After staining, a gel of 56 x 79 mm hangs in its holder through a slot of 14 x 82 mm in an analyser's deck, and has to be dried there by warm air. Design the duct below: from the slot's centre and the deck's underside, the gel faces +x at x = 1.2 mm between z = -1 and -80 mm, and the 6 mm thick holder reaches z = -93 mm (-96.3 mm at the lift's stop). A heater with its fan blows in at x = 9 mm and an exhaust fan draws out at x = -33 mm, both 40 mm square with screws 32 mm apart, on a rear face at y = 57 mm, z = -94 mm; a 3 mm phenolic shield keeps the heater's frame off the duct. The deck is 3 mm thick and has 3.4 mm holes for the duct's screws at x = 0, y = ±52 mm. A stain tank stands at x = 31 mm and a drip tray's rim at z = -123.5 mm; drips are 5% acetic acid, and 150 ducts are made a year.

Jets dry a gel faster than air drifting past it, so the heater feeds a closed plenum beside the gel. Its inner wall has 63 holes of 1.6 mm, 9 mm apart, which cover 54 x 72 mm and blow from 5.8 mm away. The plenum's section of 12 x 85 mm is eight times the area of all jets (127 mm²), so the air spreads evenly before it leaves. Damp air is drawn off behind the film, through a separate chamber to the exhaust fan.

The floor falls to a 6 mm hole in the middle, which lets drips out to the tray.

Plenum, jets, both fan chambers and screw bosses come out of the nylon printer as one piece, with 1.5 mm walls and no tooling. Loose powder leaves by the open top and the two 36 mm fan openings. Epoxy paint seals the nylon against the acid. Ears beside the slot take tapping screws through the deck.

The model, in CadQuery:

```python
"""Dryer duct. Hot air fills a plenum and strikes the gel in jets. It is drawn off behind the film; drips leave by the floor."""

import cadquery as cq

PLATE = 3
DUCT_X = (-28, 22)
DUCT_L = 88
DUCT_H = 119
DUCT_WALL = 1.5
JET_X, JET_Z, JET_D, JET_PITCH, AIR_X, AIR_Y, AIR_Z = 7, -41, 1.6, 9, (-33, 9), 57, -94
SIDES = (-1, 1)


def block(x0, x1, y0, y1, z0, z1):
    return cq.Workplane("XY", origin=(x0, y0, z0)).box(x1 - x0, y1 - y0, z1 - z0, centered=False)


def bore(d, places, depth):
    """Cylinders that run from the back of the duct towards the film, at places (x, z)."""
    return cq.Workplane("XZ", origin=(0, AIR_Y, 0)).pushPoints(places).circle(d / 2).extrude(depth)


DUCT_SCREWS = [(0, s * 52) for s in SIDES]

(left, right), t, end, divide = DUCT_X, DUCT_WALL, DUCT_L / 2 - DUCT_WALL, sum(AIR_X) / 2
box, (low, high), plenum = (AIR_X[0] - 21, AIR_X[1] + 21), (AIR_Z - 21, AIR_Z + 21), JET_X + t
screws = [(x + i * 16, AIR_Z + j * 16) for x in AIR_X for i in SIDES for j in SIDES]

duct = block(left, right, -DUCT_L / 2, DUCT_L / 2, -DUCT_H, 0).edges("|Z").fillet(t)
duct = duct.union(block(-5, 5, -AIR_Y, AIR_Y, -12, 0).edges("|Z").fillet(4))
duct = duct.union(block(*box, end, AIR_Y, low, high))
duct = duct.cut(
    cq.Workplane("YZ", origin=(left + t, 0, 0))
    .polyline([(end, 0), (-end, 0), (-end, low), (0, t - DUCT_H), (end, low)])
    .close()
    .extrude(JET_X - left - t)
)
duct = duct.cut(block(plenum, right - t, -end, end, low + t, -t))
for room, door in (
    ((box[0] + t, divide - t / 2), (left + t, divide - t / 2)),
    ((divide + t / 2, box[1] - t), (plenum, right - t)),
):
    duct = duct.cut(block(*room, end + t, AIR_Y - t, low + t, high - t))
    duct = duct.cut(block(*door, end, end + t, low + t, high - t))

duct = duct.union(
    cq.Workplane("XZ", origin=(0, AIR_Y - 1, 0))
    .pushPoints(screws)
    .circle(7.5 / 2)
    .extrude(AIR_Y - end - 2)
)
duct = duct.cut(bore(36, [(x, AIR_Z) for x in AIR_X], t))
duct = duct.cut(bore(2.3, screws, 12))
duct = duct.cut(
    cq.Workplane("XY", origin=(0, 0, PLATE)).pushPoints(DUCT_SCREWS).circle(2.3 / 2).extrude(-15)
)
duct = duct.cut(cq.Workplane("XY", origin=(0, 0, -DUCT_H)).circle(6 / 2).extrude(10))
duct = duct.cut(
    cq.Workplane("YZ", origin=(JET_X, 0, JET_Z))
    .rarray(JET_PITCH, JET_PITCH, 7, 9)
    .circle(JET_D / 2)
    .extrude(t)
)

result = duct
```
